A drone's stabilised camera hangs under a plate on four of these, which must keep the rotors' shake out of the picture.

- Upper plate: 0.9 mm thick, with a 3.2 mm hole.
- Lower plate: 1.0 mm thick, with a 3.2 mm hole on the same axis.
- Gap between the plates: 3.4 mm.
- Hung mass: about 25 g on all four together.
- The rotors shake at about 100 Hz in hover. The camera should ride at no more than 40 Hz.
- Air up to 45 C.
- Fitted by hand, without tools or adhesive.
- 600,000 a year.

To ride below 40 Hz with 25 g, four dampers may have at most 0.4 N/mm each. Solid rubber in a 3.4 mm gap would be far stiffer, so the damper is a flattened hollow ball, 6.8 mm across with a 0.5 mm wall. In soft silicone, about 20 Shore A, I estimate 0.2 to 0.3 N/mm, which puts the camera at 28 to 35 Hz; a test must confirm it. Silicone of 50 Shore A is over three times as stiff, and would put it above 50 Hz.

Silicone keeps its softness over the temperature range and stretches enough to be stripped off the core that forms the hollow. The tool parts along the ball's axis.

At each end a 3.2 mm neck passes through its plate, and a barb 4.4 mm across holds behind it. The two necks differ in length by the 0.1 mm between the plates. The hollow runs right through them, so the barbs can fold in as they are pulled through the holes. Alone they would give the fingers nothing to pull: each barb's tip is as wide as its hole, so none of it shows beyond the plate until the barb is through, and the soft neck crumples if it is pushed. So each end has a tail to pull by: a tube 3 mm across and 4 mm long, with the neck's 2.2 mm bore. With the barb's tip at its hole, 3 mm of the tail shows beyond the plate for the fingertips, and it stretches as it is pulled. A 6 mm tail would be easier to hold, but the drone's top cover lies less than 5 mm above the tips of the front barbs. The tails are soft and stay on; the lower ones may brush the hull as the camera is fitted, and bend past it.

The part in FreeCAD (millimetres):

```python
"""Damper. A hollow ball, with a neck, a barb and a tail for each plate."""

import FreeCAD as App
import Part
from FreeCAD import Vector

WALL, GIMBAL_WALL = 0.9, 1.0
CARRIER_HIGH = 53
PAN_FACE = 43.4
GIMBAL_MOTOR_L = 6.2
BASE_TOP = PAN_FACE + GIMBAL_MOTOR_L
DAMPER_D, DAMPER_NECK, DAMPER_WALL = 6.8, 3.2, 0.5  # an estimated 0.2 to 0.3 N/mm each: the camera rides at 28 to 35 Hz, about a third of the rotors' speed in hover
DAMPER_TAIL = (3, 4)  # width, length: the fingers pull each barb through its plate by it, and it stays on under the top cover


def revolved(wire):
    return Part.Face(wire).revolve(Vector(0, 0, 0), Vector(0, 0, 1), 360)


def round_disc(diameter, height, middle):
    """A disc with a fully rounded rim, centred at z = middle."""
    r = height / 2
    x = diameter / 2 - r
    a, b = Vector(0, 0, middle - r), Vector(x, 0, middle - r)
    c, d = Vector(x, 0, middle + r), Vector(0, 0, middle + r)
    rim = Part.Arc(b, Vector(x + r, 0, middle), c)
    return revolved(Part.Wire([
        Part.LineSegment(a, b).toShape(),
        rim.toShape(),
        Part.LineSegment(c, d).toShape(),
        Part.LineSegment(d, a).toShape(),
    ]))


def damper_hollow(reach=3 + DAMPER_TAIL[1]):
    tall = CARRIER_HIGH - BASE_TOP
    hollow = round_disc(DAMPER_D - 2 * DAMPER_WALL, tall - 4 * DAMPER_WALL, tall / 2)
    bore = Part.makeCylinder(DAMPER_NECK / 2 - DAMPER_WALL, tall + 2 * reach, Vector(0, 0, -reach))
    return hollow.fuse(bore).removeSplitter()


tall, neck, wall = CARRIER_HIGH - BASE_TOP, DAMPER_NECK / 2, DAMPER_WALL
tube, length = DAMPER_TAIL[0] / 2, DAMPER_TAIL[1]
low, high = ([(neck + 0.3, wall), (neck + 0.3, 0), (neck, 0), (neck, -plate), (neck + 0.6, -plate), (neck, -plate - 0.9),
              (tube, -plate - 0.9), (tube, -plate - 0.9 - length), (0, -plate - 0.9 - length)] for plate in (GIMBAL_WALL, WALL))
points = [Vector(r, 0, z) for r, z in low[::-1]] + [Vector(r, 0, tall - z) for r, z in high]
stem = revolved(Part.makePolygon(points + points[:1]))

damper = round_disc(DAMPER_D, tall - 2 * wall, tall / 2).fuse(stem).removeSplitter()
damper = damper.cut(damper_hollow()).removeSplitter()

result = damper
Part.show(result)
```
